We need 60 a year of a small retainer for the front trunnion of a humanoid's hip and waist joints. It sits on the trunnion's end and keeps it from slipping back out of its bearing ring if the fork is spread. The trunnion is 15 mm in diameter, with an 18 mm hard sleeve on it, and has four M2.5 threads on a 10 mm circle in its end. The ring has a 20 mm bore, and its face lies 1 mm behind the trunnion's end; that 1 mm of play must remain. The retainer turns with the trunnion inside a 24 mm wide slot of the fork. It carries no load in normal running.

The diameter has to lie between the ring's 20 mm bore and the fork's 24 mm slot. At 22 mm it overlaps the ring by 1 mm all round and clears the slot by 1 mm each side. Its back is flat and bears on the trunnion's end, so the 1 mm of play to the ring stays as it is.

It is a plain disc, turned from 7075 bar, with four holes drilled afterwards. I make it 5 mm thick: 2 mm under the screw heads and a 3 mm counterbore, which sinks the 2.5 mm heads so that nothing stands out of the turning face. On a 10 mm circle the 5.1 mm counterbores still have about 2 mm of metal between them.

CAD program (CadQuery, mm):

```python
"""Trunnion cap."""

import cadquery as cq

CLEAR = {2: 2.4, 2.5: 2.9, 3: 3.4, 4: 4.5, 5: 5.5}
COUNTERBORE = {2: 4.3, 2.5: 5.1, 3: 6.2, 4: 7.6, 5: 9.2}

cap = (
    cq.Workplane("XY")
    .circle(11)
    .extrude(5)
    .faces(">Z")
    .edges()
    .chamfer(0.5)
    .faces(">Z")
    .workplane(origin=(0, 0, 5))
    .polarArray(10 / 2, 0, 360, 4)
    .cboreHole(CLEAR[2.5], COUNTERBORE[2.5], 5 - 2)
)

result = cap
```
